After a power cut, the user of a laboratory evaporator reaches through the rear panel to turn a motor's knob by hand. This part closes that opening the rest of the time.

- Opening: 110 mm wide, 90 mm high, corner radius 5 mm, in a flat 1.2 mm steel panel.
- Fixing: two M3 clinch nuts in the panel, flush on its outside, 63 mm to the left and right of the opening's centre.
- Measured from the opening's centre, air vents begin 105 mm above and an exhaust hose's hole begins 134 mm below. Keep both free.
- It must keep fingers off the moving knob and come away with one common hand tool.
- It carries no load beyond a knock. The room is dry, with occasional solvent wipes.
- 200 a year.

A flat cover laid over the outside needs no fit to the opening and can't be pushed in once it is screwed on, so that is all this is: a 142 x 122 mm plate of 1.2 mm DC01, laser cut and powder coated like the panel around it. Loose, it can still slip in edge-on, as it is 122 mm wide and the opening measures 138 mm from corner to corner. Keep hold of it when the screws come out.

It laps the opening by 16 mm on every side. That gives room for one M3 screw on each short side, in the middle of the lap: 8 mm from the opening and 8 mm from the cover's edge. The two 3.4 mm holes are 126 mm apart at mid height. Two screws are enough for a plate without load, and they keep the job short when someone has to wind the needles up.

With the cover off, the motor can turn the knob against a hand when the power comes back. A bare cover wouldn't warn of this, so a label on its outside says "Pull out the mains plug before opening". It is a 100 x 30 mm polyester sticker, put on over the powder coat midway between the screws, whose heads leave 120 mm free. Its print lies under a clear film, to keep solvent wipes off the ink.

The corners are rounded to 21 mm, which keeps the lap even round the opening's 5 mm corners. The top edge is 61 mm above the centre and the bottom edge 61 mm below, so vents and hose stay clear.

The part in CadQuery (millimetres):

```python
"""Hatch. The origin is the whole product's: the opening's centre lies at x = 0, z = HATCH_Z (255).
z points up and y out of the panel, whose outer face is at y = REAR + T."""

import cadquery as cq

T = 1.2
REAR = 399
MANIFOLD = (136, 136, 16)
MANIFOLD_Z = 465
CARRIAGE_Z = MANIFOLD_Z + MANIFOLD[2]
CARRIAGE_T = 8
LIFT_PLATE = (136, 50, 10)
STROKE = 145
BUSH_L = 45
BUSH_FLANGE = 5
RUN = STROKE + 4
BUSH_Z = CARRIAGE_Z + CARRIAGE_T + BUSH_FLANGE / 2 - BUSH_L / 2
FOOT_Z = BUSH_Z - RUN - LIFT_PLATE[2]
HATCH, HATCH_Z, HATCH_LAP = (110, 90, 5), FOOT_Z - 55, 16  # gives a hand the motor's knob when the power is off

HATCH_SCREWS = [(s * (HATCH[0] + HATCH_LAP) / 2, 0) for s in (-1, 1)]

# The warning label, 100 x 30, goes on the outer face, midway between the screws
hatch = (
    cq.Workplane("XZ", origin=(0, REAR + T, HATCH_Z))
    .rect(HATCH[0] + 2 * HATCH_LAP, HATCH[1] + 2 * HATCH_LAP)
    .extrude(-T)
    .edges("|Y")
    .fillet(HATCH[2] + HATCH_LAP)
    .faces(">Y")
    .workplane(origin=(0, REAR + 2 * T, HATCH_Z))
    .pushPoints(HATCH_SCREWS)
    .hole(3.4)
)

result = hatch
```
